The base joint of our robot arm is driven through a reducer with a hollow input shaft, which needs its belt pulley. Wires pass through the shaft, so its bore must stay free.

Measure from the shaft's free end. The shaft is 38 mm outside and 29 inside, with two flats 0.5 mm deep, 90° apart, over the last 22 mm. A 5 mm pitch HTD belt, 9 wide, runs with its middle at 7. The motor's pulley has 24 teeth, and its one flange is on the belt's other side, toward the free end; we need a 1.5:1 reduction. Screw heads stand from 15 to 19, no nearer to the axis than 35 mm. From 19 on, the room is a 60 mm bore, through which the shaft comes in with its pulley already on; the reducer's cover starts at 24.

The belt is put on later, over the free end. Design for 2.2 N m and 3,300 rpm; 300 a year.

Reducing 1.5:1 from 24 teeth takes 36. That gives a tip diameter of 56.2 mm, which leaves room for the 38 mm bore.

The belt comes on over the free end, so the only flange is on the reducer's side; the motor pulley's flange keeps the belt from running off the other way. This pulley's flange is 59.6 mm across, so it just passes through the 60 mm bore. Behind it a 50 mm hub reaches into that bore and stops 2 mm short of the reducer's cover.

A key would cut deep into a 4.5 mm shaft wall. The flats are there instead, so two M4 set screws in the hub bear on them, 90° apart. At 18.5 mm radius, 2.2 N m is about 120 N, a light load for two screws.

The blank is turned from 6061-T6, and the tooth spaces are milled.

CAD program (CadQuery, mm):

```python
"""J1 pulley. z = 0 is the flange's face on the belt's side, 12 mm from the shaft's free end; z points toward that end."""

import math
import cadquery as cq


def polar(r, angle, about=(0, 0)):
    return about[0] + r * math.cos(math.radians(angle)), about[1] + r * math.sin(math.radians(angle))


LEAD_IN = 0.5
BORE_CHAMFER = 0.3
FLANGE_OVER = 1.7

# HTD5 belting
PITCH = 5
LINE = 0.57
GROOVE = 3.2
GROOVE_DEEP = 2.2

TEETH = 36
BORE = 38
FACE = 11.5
FLANGE = 2
HUB = 8
HUB_D = 50
SCREW = 4
SCREW_AT = -6

pitch_radius = TEETH * PITCH / (2 * math.pi)
tip = round(pitch_radius - LINE, 2)
rim = tip + FLANGE_OVER
low = -FLANGE - HUB


def pulley_blank():
    """A profile of (radius, z) revolved about z."""
    profile = [
        (BORE / 2, low + BORE_CHAMFER),
        (BORE / 2 + BORE_CHAMFER, low),
        (HUB_D / 2 - LEAD_IN, low),
        (HUB_D / 2, low + LEAD_IN),
        (HUB_D / 2, -FLANGE),
        (rim, -FLANGE),
        (rim, 0),
        (tip, 0),
        (tip, FACE),
        (BORE / 2 + BORE_CHAMFER, FACE),
        (BORE / 2, FACE - BORE_CHAMFER),
    ]
    return cq.Workplane("XZ").polyline(profile).close().revolve(360, (0, 0, 0), (0, 1, 0))


def tooth_space():
    """A round bottom, and flanks that open toward the tips."""
    r = GROOVE / 2
    root = tip - GROOVE_DEEP + r
    mouth, mouth_r = root + 1.2 * r, 1.25 * r
    flank = math.degrees(math.acos((r - mouth_r) / (mouth - root)))
    return (
        cq.Workplane("XY")
        .moveTo(*polar(mouth_r, flank, (mouth, 0)))
        .lineTo(*polar(r, flank, (root, 0)))
        .threePointArc((root - r, 0), polar(r, -flank, (root, 0)))
        .lineTo(*polar(mouth_r, -flank, (mouth, 0)))
        .close()
        .extrude(FACE)
    )


def make_j1_pulley():
    groove = tooth_space().val()
    grooves = cq.Workplane("XY").polarArray(0, 0, 360, TEETH).eachpoint(lambda loc: groove.moved(loc))
    screw_x = cq.Workplane("YZ").center(0, SCREW_AT).circle(SCREW / 2).extrude(40)
    screw_y = cq.Workplane("XZ").center(0, SCREW_AT).circle(SCREW / 2).extrude(-40)
    return pulley_blank().cut(grooves).cut(screw_x).cut(screw_y)


result = make_j1_pulley()
```
